- Carries a drone's two-blade rotor head above the motor's hub and turns with it at up to 1,890 rpm.
- Datum: the hub's face, 72 mm in diameter; z up.
- Hub: centring spigot 33.97 mm, 2.5 high; M6 threads at x ±26, y ±13. A 32 mm shaft nut reaches z = 8.5 and the shaft's end z = 11.
- Blade head: rocks by 4 degrees on a 10 mm pin along y at z = 62. It is 42 mm wide over its bushes, and the pin's grip is 60 mm.
- A rubber buffer, 32 x 30 x 10 mm, sits under the head's plate, whose underside is at z = 27, and should be squeezed by a tenth.
- Loads: 430 N of lift, 29 N m of torque, for the life of the machine.
- Four in each drone, 80,000 a year.

The load never stops alternating, so I want a forging: 6061-T6 with its grain following the shape.

It is a round foot, a 46 mm waist and a cup from which two ears rise. A die drawn upward could not form a waist below a cup, so the piece is forged on its side, and the fork's gap is forged in too. The waist pays for itself: the M6 heads sit on the 6 mm foot, 1 mm clear of it.

The foot is faced and bored to 34 mm for the spigot. The bore goes up to z = 12, over the shaft's end, which leaves 6 mm of metal below the buffer's seat at z = 18. From there to the plate is 9 mm, the squeeze asked for.

At the pin the ears are 8.9 mm thick, with 42.2 mm between them. Torque puts 29 / 0.051 = 570 N on each, 37 mm above the fork's floor. There the cup narrows and the ears see about 26 MPa. The four screws share the same torque at 250 N each.

The part in CadQuery (millimetres):

```python
"""Pedestal. A round foot, a waist and a cup with two ears. The hub's face, the brief's z = 0, lies at z = 116 here."""

from math import radians, tan
import cadquery as cq

FORGE_DRAFT = 3
LEAD_IN = 0.5
SIDES = (1, -1)
PIVOT_D = 10
PIVOT_GRIP = 60
BUSH_FLANGE = 1
END_PLAY = 0.1
PILOT_D = 34
HUB_TOP = 116
HUB_D = 72
SHAFT_END = 127
PEDESTAL_BOLTS = [(x, y) for x in (-26, 26) for y in (-13, 13)]
PEDESTAL_FOOT = 122
DOME_TOP = 134
TEETER_Z = 178
TEETER_HALF = 20
PEDESTAL_WAIST, PEDESTAL_CUP, PEDESTAL_SEAT_D = 23, 32.5, 11
NUT_ROOM = SHAFT_END + 1
PLATE_Z = 143


def spun(profile):
    """Revolves (radius, height) points about z."""
    return cq.Workplane("XZ").polyline(profile).close().revolve(360, (0, 0, 0), (0, 1, 0))


FORK_GAP = TEETER_HALF + BUSH_FLANGE + END_PLAY
FORK_FLOOR, BUFFER_HALF = PLATE_Z - 2, 16
PEDESTAL_PASSES = [(s * y, floor) for y, floor in ((FORK_GAP - 8, FORK_FLOOR), (BUFFER_HALF - 8.2, DOME_TOP), (PIVOT_GRIP / 2 + 8, TEETER_Z - 11)) for s in SIDES]

top, rise = TEETER_Z + 11, HUB_D / 2 * tan(radians(FORGE_DRAFT))

# The foot's top is drafted both ways from a parting plane at x = 0
foot = (
    cq.Workplane("XZ")
    .polyline([(-HUB_D, HUB_TOP), (HUB_D, HUB_TOP), (HUB_D, PEDESTAL_FOOT - rise), (0, PEDESTAL_FOOT + rise), (-HUB_D, PEDESTAL_FOOT - rise)])
    .close()
    .extrude(HUB_D, both=True)
)
part = cq.Workplane("XY", origin=(0, 0, HUB_TOP)).circle(HUB_D / 2).extrude(DOME_TOP - HUB_TOP).intersect(foot)

# Waist and cup
part = part.union(
    spun([(0, HUB_TOP), (PEDESTAL_WAIST + 3, HUB_TOP), (PEDESTAL_WAIST + 3, PEDESTAL_FOOT), (PEDESTAL_WAIST, PEDESTAL_FOOT + 5), (PEDESTAL_WAIST, DOME_TOP - 2),
          (PEDESTAL_CUP, PLATE_Z + 4), (PEDESTAL_CUP - 0.5, top + 1), (0, top + 1)])
)

# Side view of the ears
side = (
    cq.Workplane("XZ")
    .polyline([(s * x, z) for s in SIDES for x, z in [(40, HUB_TOP - 4), (40, DOME_TOP), (21, PLATE_Z), (20, 158), (9.6, TEETER_Z + 5)][::s]])
    .close()
    .extrude(40, both=True)
    .union(cq.Workplane("XZ", origin=(0, 0, TEETER_Z)).circle(11).extrude(40, both=True))
)
part = part.intersect(side)

# Forged gap between the ears, widening from the parting plane
gap = (
    cq.Workplane("YZ")
    .polyline([(s * y, z) for s in SIDES for y, z in [(BUFFER_HALF - 1.5, DOME_TOP + 1.6), (FORK_GAP - 1.6, FORK_FLOOR + 1), (FORK_GAP - 1.6, top + 1)][::s]])
    .close()
    .extrude(40, taper=-FORGE_DRAFT)
    .mirror("YZ", union=True)
)
part = part.cut(gap)

# Pilot bore with its lead-in
r = PILOT_D / 2
part = part.cut(spun([(0, HUB_TOP), (r + LEAD_IN, HUB_TOP), (r, HUB_TOP + LEAD_IN), (r, NUT_ROOM), (0, NUT_ROOM)]))

# Straight cuts of an end mill
for y, floor in PEDESTAL_PASSES:
    part = part.cut(cq.Workplane("XY", origin=(0, y, floor)).slot2D(76 + 16, 16).extrude(top + 1 - floor))

# Bolt seats and holes
bolts = cq.Workplane("XY", origin=(0, 0, PEDESTAL_FOOT)).pushPoints(PEDESTAL_BOLTS)
part = part.cut(bolts.circle(PEDESTAL_SEAT_D / 2).extrude(top - PEDESTAL_FOOT))
bolts = cq.Workplane("XY", origin=(0, 0, PEDESTAL_FOOT)).pushPoints(PEDESTAL_BOLTS)
part = part.cut(bolts.circle(6.6 / 2).extrude(-7))

# Pivot bore
part = part.cut(cq.Workplane("XZ", origin=(0, 0, TEETER_Z)).circle((PIVOT_D + 0.02) / 2).extrude(PIVOT_GRIP / 2 + 2, both=True))

result = part
```
